A rehabilitation handpiece ends in a jar lid that patients twist against a spring, 87° each way. It should feel like a 66 mm twist-off lid. 120 a year, wiped clean.

Datum: top of the lid spindle's 28 mm flange, z = 0.

- Spindle: two M3 threads at x = ±10. It passes only the spring's 0.5 Nm.
- Head below: 63 mm outside up to z = −19.5, then 61 mm up to z = −5, where a fixed deck lies.
- Deck's stop post: radii 20 to 26, 10° each side of +y, z = −5 to +1. A patient may force the lid against it with 5 Nm.
- A 7 mm peg rises through the middle to z = 20.5, and must stand at least 14 mm proud of you.
- A yellow disc, 33.6 × 1.5 mm, stuck down with tape that peels off, has to cover the screws and lie flush.

The 5 Nm should not reach the spindle, so the stop belongs in the lid itself. Under the top runs part of a ring, radii 20 to 26, open for 97° each side of +y. Its ends meet the post at 87°. At a mean radius of 23 mm, 5 Nm is 217 N on 33 mm², under 7 MPa, which printed PA12 carries. As there is only one post, the same 217 N also pushes the lid sideways on the spindle. The two screws share it, about 109 N each, and the spring's 0.5 Nm, over the 20 mm between them, adds 25 N to one: 134 N, or 15 MPa on the 3 × 3 mm of lid that it bears on, which PA12 carries too.

Printing suits 120 a year and makes ring, boss and flutes in one piece. It is then smoothed and painted.

The lid is 67 mm across and 23.5 high, with 36 shallow flutes for grip above a plain rim. The 62 mm bore runs free round the head and leaves a 2.5 mm skirt, which ends 0.5 mm above the head's edge.

A 38 mm boss thickens the middle, so that it sits on the spindle and takes two countersunk M3 screws. A recess of 34 × 1.5 mm holds the disc. The top is at z = 4.5, so the peg stands 16 mm proud through its 8 mm hole.

The model, in build123d:

```python
"""Lid. The brief's z = 0, the top of the spindle's flange, is at z = 55.5 (LID_FLOOR) here."""

import math
from collections import namedtuple
from build123d import *

TWIST = 87
WALL = 2.5
CLEAR = {2: 2.4, 2.5: 2.9, 3: 3.4, 4: 4.5, 5: 5.5, 6: 6.6}  # ISO 273 medium clearance holes
DRILL_POINT = 0.3  # length of a 118 degree point, as a share of the diameter
LAND_D = 61
HEAD_TOP = 36
LID_D, LID_TOP, LID_FLUTES, LID_DISC, LID_DISC_T = 67, 60, 36, 34, 1.5
LID_FLOOR = 55.5
LID_SCREW = 10
DECK_TOP = 50.5
LID_STOP = (40, 52)
LID_STOP_SPREAD = 10
PEG_D = 7


def polar(radius, degrees):
    return radius * math.cos(math.radians(degrees)), radius * math.sin(math.radians(degrees))


def rod(d, start, end, *at, along="z", mode=Mode.ADD):
    """Cylinders from start to end along an axis; at: their other two coordinates."""
    mid = (start + end) / 2
    places = {"x": lambda u, v: Pos(mid, u, v) * Rot(0, 90, 0), "y": lambda u, v: Pos(u, mid, v) * Rot(90, 0, 0), "z": lambda u, v: Pos(u, v, mid)}
    with Locations(*[places[along](u, v) for u, v in at or [(0, 0)]]):
        Cylinder(d / 2, abs(end - start), mode=mode)


def bore(d, start, end, *at, along="z"):
    rod(d, start, end, *at, along=along, mode=Mode.SUBTRACT)


def both(half):
    return -half, half


Drilled = namedtuple("Drilled", "at along d depth tap thread sink ream", defaults=(0, 0, 0, 0))
UP = (0, 0, 1)
DOWN = (0, 0, -1)


def sunk(m, at, along, depth):
    """A clearance hole, countersunk for an ISO 10642 head."""
    return Drilled(at, along, CLEAR[m], depth, sink=2.24 * m)


def drill(holes):
    top = (Align.CENTER, Align.CENTER, Align.MIN)
    for hole in holes:
        with Locations(Plane(hole.at, z_dir=hole.along).location):
            Cylinder((hole.ream or hole.d) / 2, hole.depth, align=top, mode=Mode.SUBTRACT)
            with Locations((0, 0, hole.depth)):
                Cone(hole.d / 2, 0, DRILL_POINT * hole.d, align=top, mode=Mode.SUBTRACT)
            if hole.tap:
                Cylinder(hole.tap / 2, hole.thread, align=top, mode=Mode.SUBTRACT)
            if hole.sink:
                Cone(hole.sink / 2, 0, hole.sink / 2, align=top, mode=Mode.SUBTRACT)


def fan(radius, degrees, z=0):
    """A sector about +y that opens so far each way."""
    with BuildSketch(Plane.XY.offset(z), mode=Mode.PRIVATE) as shape:
        Polygon((0, 0), *[polar(2 * radius, 90 + degrees * f) for f in (-1, -0.5, 0, 0.5, 1)], align=None)
        Circle(radius, mode=Mode.INTERSECT)
    return shape.sketch


def tube(outside, inside, start, end):
    with BuildPart() as piece:
        rod(outside, start, end)
        bore(inside, start, end)
    return piece.part


def lid_swing(degrees):
    """The room of the lid's stop post, turned so far each way."""
    return extrude(fan(LID_D / 2, LID_STOP_SPREAD + degrees, DECK_TOP), LID_TOP - DECK_TOP, dir=UP, mode=Mode.PRIVATE)


rim, seat = HEAD_TOP + 0.5, LID_TOP - LID_DISC_T
with BuildPart() as lid:
    rod(LID_D, rim, LID_TOP)
    fillet(lid.edges().sort_by(Axis.Z)[-1], 2.5)
    with Locations((0, 0, (rim + LID_TOP) / 2 + 2)), PolarLocations(LID_D / 2 + 0.9, LID_FLUTES):
        Cylinder(1.5, LID_TOP - rim, mode=Mode.SUBTRACT)
    bore(LAND_D + 1, rim, LID_TOP - WALL)
    rod(LID_DISC + 4, LID_FLOOR, seat)
    add(tube(*LID_STOP[::-1], DECK_TOP + 0.5, LID_TOP - WALL) - lid_swing(TWIST))  # meets the stop post at both ends
    bore(LID_DISC, seat, LID_TOP)
    bore(PEG_D + 1, LID_FLOOR, LID_TOP)
    drill([sunk(3, (x, 0, seat), DOWN, 4) for x in both(LID_SCREW)])

result = lid.part
```
